This part closes the last of four contact housings in a 400 V transfer switch and carries its fixing foot. Positions are distance from the panel / height from the poles' middle; "out" is from the housing's open edge.
- Arc chamber to close: 52 to 98.5 / ±62.5, and on to the front within ±53; between ±34 it starts only at 68 to 73.5. It breaks 630 A; impulse 8 kV. The holder of its arc plates slides in from the front as far as 74.7, within ±13.3 and 0.15 mm inside the edge.
- Copper bars lie 1.5 mm inside the edge. M5 nuts, 3.5 mm inside at 37/82, 75/-76 and 13/-94, must not slip sideways.
- Two 16 mm shaft sleeves turn at 95/±37. They reach 2.2 mm out and press with 20 N. Their shafts, 10 mm square, go on to 15 mm out.
- M6 bolts at 41.5/39.5 and 41.5/-30.5 clamp the foot's 2.5 mm flange, 7 mm out. It spans 80 to -78.
- M4 screws at 103/±57.5 seat 7 mm out.
- Add-on switches rest 13 mm out, at 56.5 to 110.5 / ±(55 to 77.7).
- 10,000 a year.

An arc burns right beside this wall, so it must insulate and must not melt. I compression mould it in BMC, a glass-filled thermoset, as a 5.5 mm plate with everything else drawn in one direction.

Inside, a spigot 1.2 mm high follows the chamber's edge at the rear, top and bottom, so the joint is stepped there instead of a straight gap. The spigot is left out within ±13.5, where the arc plates' holder slides in, and at the front it stops 3 to 4.5 mm short of the edge; in these places the joint stays a straight gap. Two ribs of the same height end 0.3 mm short of two bars and keep them in their slots; the spigot does this for the third. Pegs 3.2 mm high do the same for the nuts.

The sleeves run in bores of about 16.3 mm at the inner end, with bosses around them outside.

The foot sits on a pad 1.5 mm high, inside a rim that stands 1 mm above it and locates the flange. Pockets 2.5 mm deep thin the plate from inside, but stay clear of the bolts, where the clamping force passes. Two hollow blocks rise to 13 mm for the add-on switches.

The model, in build123d:

```python
"""End plate.

x runs outward, and the housing's open edge is at x = 198.5; y is minus the distance from the panel;
z, called w in the sketches, is the height from the poles' middle.
"""

from math import atan2, cos, degrees, dist, radians, sin
from build123d import *

MID = 104  # height of the poles' middle above the lowest edge
FRONT, BACK = -112.5, -5
DRAFT = 0.5
WALL = 2
ROOT, SEAT_ROOT = 0.5, 0.25  # radius in the inside corners of mouldings, and where another piece sits in the corner
BLEND = 0.6
SIDES = (1, -1)  # source I above, source II below
POLES, PITCH, BAY, FIRST_POLE = 4, 20, 15, 131
POLE_X = [FIRST_POLE + k * PITCH for k in range(POLES)]
PLATE = 5.5
SPIGOT = 1.2
STACK_RIGHT = POLE_X[-1] + BAY / 2 + PLATE
STACK_TOP = 89
END_SKIRT_Y = -33
SHAFT_Y = -95
SHAFT_W = 37
SHAFTS = [(SHAFT_Y, s * SHAFT_W) for s in SIDES]
HUB_BORE = 16.3
HUB_CHAMFER = 0.5
TIE_BOLTS = [(-41.5, 39.5), (-41.5, -30.5)]
TIE_SCREWS = [(-103, s * 57.5) for s in SIDES]
TIE_SCREW_SEAT = 205.5
LEAD_WAYS = [(-18, 60), (-42, -56)]  # channels for sensing leads in the other plates; this one has none
NOSE, END_TOP = 2.5, STACK_TOP + 0.7  # the chamfer on the plates' front corners; the end plate stands a little proud
BOSS_X, BLOCK_X, FOOT_SEAT = 208, 211.5, 205.5
SHAFT_BOSS, BOSS_NECK, MIDDLE_BOSS, END_RIB = 23.5, 11.5, (15, 8.5), (-68, -63.5)
FOOT_TOP, FOOT_BOTTOM, FOOT_RIM, FOOT_PLAY = 80, -78, 3.5, 0.4
AUX_SEAT, AUX_PEG, AUX_HOLE, AUX_SLOT = (-110.5, -56.5, 55, 77.7), (-70.5, 70), (-96.5, 69.7), (-107, -102.5, 67.3, 75)  # the end plate's seats for auxiliary switches
BAR_THICK = 2
UPPER_Y = -40
LOWER_Y = -78
LOAD_Y = -16
CONTACT_Y = -73.5
LAP_Y = CONTACT_Y + BAR_THICK
BAR_PLAY = 0.25
CHAMBER_REAR, CHAMBER_STEP = -52, 34  # the bay behind the arms
BAR_RIBS, RIB_PLAY = [(LOAD_Y, -84, -54), (UPPER_Y, 65.5, 71)], 0.3  # (y, from, to): ribs on this plate hold the bars down in their slots
TERMINALS = [(UPPER_Y, 82), (LOWER_Y, -76), (LOAD_Y, -94)]
NUT_SQUARE, NUT_HIGH = 8, 4  # DIN 557 M5
HOLDER_W = 12
GUARD = 1.3
CHUTE_W = HOLDER_W + GUARD + 0.2
GATE_W, GATE_POCKET, GATE_ROOM, GATE_LIP = 36, 8, 0.4, 0.6  # the moulding gate's vestige on the chamber's front cover lies in a pocket, so long and deep, behind a lip of this plate
SHEET = 2.5
INSIDE = FRONT + WALL
DEEP_DRAFT = 1


def polar(centre, radius, angle):
    return centre[0] + radius * cos(radians(angle)), centre[1] + radius * sin(radians(angle))


def heading(a, b):
    return degrees(atan2(b[1] - a[1], b[0] - a[0]))


ORIGIN = (0, 0)


def outline(*corners):
    """A polygon; a third number rounds that corner."""
    points = [c[:2] for c in corners]
    if sum(a[0] * b[1] - a[1] * b[0] for a, b in zip(points, points[1:] + points[:1])) < 0:
        points.reverse()
    with BuildSketch() as s:
        Polygon(*points, align=None)
        for a, b, radius in (c for c in corners if len(c) == 3):
            fillet(s.vertices().sort_by_distance((a, b, 0))[0], radius)
    return s.sketch


def oblong(a0, a1, b0, b1, radius=0, grow=0):
    wide, high = abs(a1 - a0) + 2 * grow, abs(b1 - b0) + 2 * grow
    with BuildSketch() as s, Locations(((a0 + a1) / 2, (b0 + b1) / 2)):
        RectangleRounded(wide, high, radius) if radius else Rectangle(wide, high)
    return s.sketch


def discs(diameter, *centres):
    with BuildSketch() as s, Locations(*(centres or [ORIGIN])):
        Circle(diameter / 2)
    return s.sketch


def slots(width, *ends):
    with BuildSketch() as s:
        for a, b in ends:
            with Locations(((a[0] + b[0]) / 2, (a[1] + b[1]) / 2)):
                SlotCenterToCenter(dist(a, b), width, rotation=heading(a, b))
    return s.sketch


def mirrored(half):
    """The upper half of an outline, and its image below."""
    return [*half, *((c[0], -c[1], *c[2:]) for c in reversed(half))]


def on_side(side, corners):
    return [(c[0], side * c[1], *c[2:]) for c in corners]


def prism(plane, sketch, start, end, taper, mode, blend=0):
    """Extrudes a sketch between two levels; with a taper it narrows from the start, and a blend rounds the edges of its end."""
    base, way = plane.offset(start), plane.z_dir * (1 if end > start else -1)
    solids = []
    for face in sketch.faces():
        solid = extrude(face.moved(base.location), abs(end - start), dir=way, mode=Mode.PRIVATE).solid()
        if taper:
            walls = [f for f in solid.faces() if abs(f.normal_at().dot(way)) < 0.5]
            solid = solid.draft(walls, Plane(base.origin, z_dir=way), taper)
        if blend:
            solid = solid.fillet(blend, solid.faces().sort_by(Axis(base.origin, way))[-1].edges())
        solids.append(solid)
    add(solids, mode=mode)


ADD = Mode.ADD
CUT = Mode.SUBTRACT


def extrude_x(sketch, x0, x1, mode=ADD, taper=0, blend=0):
    """The sketch is in (y, w)."""
    prism(Plane.YZ, sketch, x0, x1, taper, mode, blend)


CHAMBER_SPIGOT = mirrored([(-110, 50, 1), (-94, 50, 1), (-94, 62.2, 1), (CHAMBER_REAR - 0.3, 62.2, 5), (CHAMBER_REAR - 0.3, CHAMBER_STEP + 0.3, 1),
                           (-68.2, CHAMBER_STEP + 0.3, 3), (-73.8, 28.2, 1)])
FOOT_EDGE = [(-38, FOOT_TOP, 5), (-41, TIE_BOLTS[0][1] + 12, 6), (-48.5, TIE_BOLTS[0][1] + 5, 7), (-48.5, TIE_BOLTS[0][1] - 5, 7), (-41, TIE_BOLTS[0][1] - 12, 6),
             (-41, TIE_BOLTS[1][1] + 12, 6), (-48.5, TIE_BOLTS[1][1] + 5, 7), (-48.5, TIE_BOLTS[1][1] - 5, 7), (-41, TIE_BOLTS[1][1] - 12, 6), (-38, FOOT_BOTTOM, 5)]


def nose(front, top):
    return [(front, top - NOSE, 1), (front + NOSE, top, 1)]


def underside(skirt, bottom):
    return [(BACK, -MID, 1), (skirt, -MID, 1), (skirt, bottom, 1), (FRONT + NOSE / 2, bottom, 1), (FRONT, bottom + NOSE / 2, 1)]


def stack_bores(x0, x1, leads=True):
    """The holes that run through the whole stack."""
    extrude_x(discs(HUB_BORE + 0.2, *SHAFTS), x0, x1, CUT, DRAFT)
    extrude_x(discs(6.6, *TIE_BOLTS), x0, x1, CUT, DRAFT)
    extrude_x(discs(4.5, *TIE_SCREWS), x0, x1, CUT, DRAFT)
    if leads:
        extrude_x(discs(8, *LEAD_WAYS), x0, x1, CUT, DRAFT)


def hub_chamfers(face, inward):
    extrude_x(discs(HUB_BORE + 0.2 + 2 * HUB_CHAMFER, *SHAFTS), face, face + inward * 2 * HUB_CHAMFER, CUT, 45)


def chute_gap(rear):
    return oblong(FRONT, rear, -CHUTE_W, CHUTE_W, 2 * ROOT)


def stack_spigots(face):
    """What stands into the housing beside a plate: the chamber's spigot, ribs on the bars, and pegs that keep the nuts under their screws."""
    half = BAR_THICK / 2
    extrude_x(outline(*CHAMBER_SPIGOT) - chute_gap(LAP_Y), face, face - SPIGOT)
    hub_chamfers(face - SPIGOT, 1)
    for y, w0, w1 in BAR_RIBS:
        extrude_x(oblong(y - half, y + half, w0, w1, ROOT, grow=BAR_PLAY - RIB_PLAY), face, face - SPIGOT, taper=DRAFT)
    for y, w in TERMINALS:
        peg = oblong(y + half + BAR_PLAY, y + half + NUT_HIGH, w - NUT_SQUARE / 2, w + NUT_SQUARE / 2, ROOT, grow=-RIB_PLAY)
        extrude_x(peg, face, face - (BAY - NUT_SQUARE) / 2 + RIB_PLAY, taper=DEEP_DRAFT, blend=SEAT_ROOT)


def gate_pocket(face):
    extrude_x(oblong(FRONT + GATE_LIP, INSIDE + 0.3, GATE_W - GATE_POCKET / 2, GATE_W + GATE_POCKET / 2, ROOT), face, face + GATE_ROOM, CUT, 20)


def round_foot(margin, rear):
    """The outline of the foot's upright flange, with a margin."""
    (front, top, radius), *lugs, (_, bottom, _) = FOOT_EDGE
    corners = [(front, top + margin, radius + margin), *lugs, (front, bottom - margin, radius + margin)]
    return outline((rear, top + margin), *[(y - margin, *rest) for y, *rest in corners], (rear, bottom - margin))


inner, face, (front, rear, low, high) = STACK_RIGHT - PLATE, STACK_RIGHT, AUX_SEAT
with BuildPart() as p:
    extrude_x(outline(*nose(FRONT, END_TOP), (BACK, END_TOP, 1), *underside(END_SKIRT_Y, -86.5)), inner, face, taper=DRAFT, blend=BLEND)
    stack_spigots(inner)
    gate_pocket(inner)
    extrude_x(oblong(*END_RIB, -low - WALL, low + WALL), face, face + 2, taper=DRAFT, blend=BLEND)
    extrude_x(round_foot(FOOT_RIM, -7.5), face, face + SHEET, taper=DRAFT, blend=BLEND)
    extrude_x(round_foot(FOOT_PLAY, BACK), face + SHEET, FOOT_SEAT, CUT)
    extrude_x(discs(MIDDLE_BOSS[0], (SHAFT_Y, 0)) - discs(MIDDLE_BOSS[1], (SHAFT_Y, 0)), face, BOSS_X + 2.3, taper=1, blend=BLEND)
    for side, shaft, screw in zip(SIDES, SHAFTS, TIE_SCREWS):
        with BuildSketch(mode=Mode.PRIVATE) as boss:
            add([discs(SHAFT_BOSS, shaft), slots(BOSS_NECK, (shaft, screw))])
            fillet(boss.vertices().sort_by_distance((Vector(shaft) + Vector(screw)) / 2)[:2], 3)
        extrude_x(boss.sketch, face, BOSS_X, taper=DRAFT, blend=BLEND)
        extrude_x(oblong(front + 0.5, SHAFT_Y + 1.5, side * (low + 1), side * 66.5, 1), face, BOSS_X, taper=DRAFT, blend=BLEND)
        block = [(front, high, 1), (rear, high, 1), (rear, low, 1), (SHAFT_Y, low, 1), (SHAFT_Y, 65, 5), (front, 65, 1)]
        extrude_x(outline(*on_side(side, block)), face, BLOCK_X, taper=DRAFT, blend=BLEND)
        extrude_x(oblong(SHAFT_Y + 3, rear - 2.5, side * (low + 2.5), side * (high - 2.5), 1), BLOCK_X, face, CUT, 1)
        extrude_x(slots(10.5, on_side(side, [AUX_PEG, polar(AUX_PEG, 1.5, 90)])), face, BLOCK_X - 1, taper=1, blend=BLEND)
        extrude_x(discs(3.8, *on_side(side, [AUX_PEG])), BLOCK_X - 1, BLOCK_X + 2, taper=1, blend=BLEND)
        extrude_x(discs(5.5, *on_side(side, [AUX_HOLE])), BLOCK_X, face + 1, CUT, 1)
        extrude_x(oblong(*AUX_SLOT[:2], *(side * w for w in AUX_SLOT[2:]), 1), BLOCK_X, face + 1, CUT, 1)
    extrude_x(discs(9, *TIE_SCREWS), BOSS_X, TIE_SCREW_SEAT, CUT, 1)
    stack_bores(BOSS_X, inner - SPIGOT, leads=False)
    for pocket in ((-49, -10, -21, 30), (-33, -10, 33, 74), (-33, -10, -50, -24)):  # coring
        extrude_x(oblong(*pocket, 3), inner, inner + 2.5, CUT, 2, 2 * ROOT)

result = p.part
```
